Close the top of a sheet-steel mast and hang the lift's upper end from it. The mast is 250 mm deep and 260 mm wide, with 25 mm bevels and bends of 5.3 mm outside radius. A slot 76 mm wide runs up the middle of its rear face to the top. Distances run back from its front face, then sideways from the middle, left negative.
- Chain idler, on two M8 bolts: 46 and 84, both at 0. It pulls down with 2,100 N, and 6,400 N if the drive stalls.
- Fall arrester, two M8 screws: 87 and 137, at -45.
- Beacon, stem threaded M20 x 1.5: 53, at -70.
- Threaded M4 ends of the guide rails: 178 and 217, at ±124.2.
- Rubber buffers with M8 studs: 182, at ±62.

The bolts that carry the idler also tension the chain from above. Indoor use, 300 a year.

Everything here hangs from or stands on one level, so a flat plate does the job, and the laser cuts outline and holes in one go. It rests on the mast's edges, and its outline repeats the mast's, with corners rounded to the same 5.3 mm so that nothing overhangs.

The stall load sets the thickness. For a plate held at its edges and loaded near the middle, the stress is about 3.1 x 3W / (2πt²). With W = 6,400 N and t = 7.94 mm that is 150 MPa, against 235 for S235. At 6 mm it would be about 265 and yield. In normal running it is a third of the stall figure.

Idler and arrester get 9 mm clearance holes, so the chain's bolts can be drawn up by nuts on top. The rails' screws pass through 4.5 mm holes. The two buffer holes are tapped M8 and the beacon's M20 x 1.5, because the studs and the stem have no nuts.

CAD program (build123d, mm):

```python
"""Mast cap. The origin lies 150 mm behind the mast's front face, in the middle of its width; x runs back, y to the right, and the underside is on z = 0."""

from build123d import *

GA12 = 2.66
PL8 = 7.94
CLEAR = {3: 3.4, 4: 4.5, 5: 5.5, 6: 6.6, 8: 9.0, 10: 11.0}
MAST_FRONT = -150
MAST_REAR = 100
MAST_HALF = 130
MAST_CHAMFER = 25
MAST_SLOT = 38
RAIL_X = 32
RAIL_WALL = 6.35
RAIL_TOP_SCREWS, RAIL_TOP_Y = (28, 67), MAST_HALF - GA12 - RAIL_WALL / 2
BEACON_AT = (-97, -70)
LIFT_X = -85
TENSION_SCREWS = (-19, 19)
ARRESTER_AT = (-55, -45, 2415)
ARRESTER_SCREWS = (-8, 42)
BUFFER_Y = 62
CUT = Mode.SUBTRACT


def outline(*corners, mode=Mode.ADD):
    """A polygon in the open sketch."""
    turn = sum(a[0] * b[1] - a[1] * b[0] for a, b in zip(corners, corners[1:] + corners[:1]))
    return Polygon(*(corners if turn > 0 else corners[::-1]), align=None, mode=mode)


def holes(d, *centres):
    """Round holes in the open sketch."""
    with Locations(*centres):
        Circle(d / 2, mode=CUT)


def mast_corners():
    """The right half of the mast's outline, from the edge of the rear slot to the front seam."""
    narrow = MAST_HALF - MAST_CHAMFER
    return [(MAST_REAR, MAST_SLOT), (MAST_REAR, narrow), (MAST_REAR - MAST_CHAMFER, MAST_HALF), (MAST_FRONT + MAST_CHAMFER, MAST_HALF), (MAST_FRONT, narrow), (MAST_FRONT, 0)]


with BuildPart() as cap:
    with BuildSketch() as flat:
        right = mast_corners()[1:-1]
        outline(*right, *((x, -y) for x, y in right[::-1]))
        fillet(flat.vertices(), 2 * GA12)
        holes(20, BEACON_AT)
        holes(CLEAR[8], *((LIFT_X + x, 0) for x in TENSION_SCREWS), *((ARRESTER_AT[0] + x, ARRESTER_AT[1]) for x in ARRESTER_SCREWS))
        holes(CLEAR[4], *((x, s * RAIL_TOP_Y) for x in RAIL_TOP_SCREWS for s in (-1, 1)))
        holes(8, (RAIL_X, -BUFFER_Y), (RAIL_X, BUFFER_Y))
    extrude(amount=PL8)

result = cap.part
```
